A drone's motor arm starts with this piece, which joins the central frame to a folding joint. Measured outward from the middle of the inner frame clamp, the outer clamp is at 75 mm; both are 10 mm wide with 25 mm round bores. The joint's round socket, 25.15 mm in bore, runs from 159 to 189.3 mm. A 3 mm dowel rises 1.5 mm into the bore's underside at each clamp, and a 2 mm dog-point screw enters from the top at 165 mm. The rotor pulls up with 78 N at 505 mm. Two 4 mm power leads and a 2.5 mm signal lead must pass inside. It works in rain and farm chemicals; 600 are needed a year.

Round bores at both ends and leads inside call for a tube: 25 x 1.5 mm in 6061-T6, sawn to 200 mm, drilled and anodised. It reaches from 11 mm behind the datum to 189 mm, so it fills both clamps and stops 0.3 mm short of the socket's floor. The 22 mm bore takes all three leads.

The bending moment peaks at the outer clamp: 78 N × 430 mm = 33.5 N m. The dowel hole there is on the tension side and leaves about 540 mm³ of section modulus, so the nominal stress is 62 MPa.

Each hole goes through one wall only. The outer dowel hole is 3.1 mm and places the tube. The inner one is 3.6 mm, so that two dowels do not fight over the spacing. The top hole is 2.05 mm for the dog point, which sets the joint's angle; all three are drilled in one jig.

CAD program (OpenSCAD, mm):

```openscad
// Root tube. z runs outward from its inner end, which lies 11 mm behind the middle of the inner clamp; +x is the arm's underside.

$fn = 96;

FOLD_R = 294;
TUBE_D = 25;
TUBE_WALL = 1.5;
ROOT_TUBE_L = 200;
CLAMP_RS = [95, 170];
DOWEL_HOLES = [3.6, 3.1];
HEAD_L = 10;
KEY_HOLE = 2.05;
ROOT_KEY_X = -34;

// Along z from 0; keys pass one wall: [place, diameter, direction along x].
module tube(d, length, wall = TUBE_WALL, keys = []) {
    difference() {
        linear_extrude(length)
            difference() {
                circle(d = d);
                circle(d = d - 2 * wall);
            }
        for (key = keys)
            translate([0, 0, key[0]])
                rotate([0, 90 * key[2], 0])
                    cylinder(d = key[1], h = d);
    }
}

ROOT_TUBE_R = FOLD_R - HEAD_L - ROOT_TUBE_L;
ROOT_TUBE_KEYS = [
    for (i = [0 : len(CLAMP_RS) - 1]) [CLAMP_RS[i] - ROOT_TUBE_R, DOWEL_HOLES[i], 1],
    [FOLD_R + ROOT_KEY_X - ROOT_TUBE_R, KEY_HOLE, -1]
];

tube(TUBE_D, ROOT_TUBE_L, keys = ROOT_TUBE_KEYS);
```
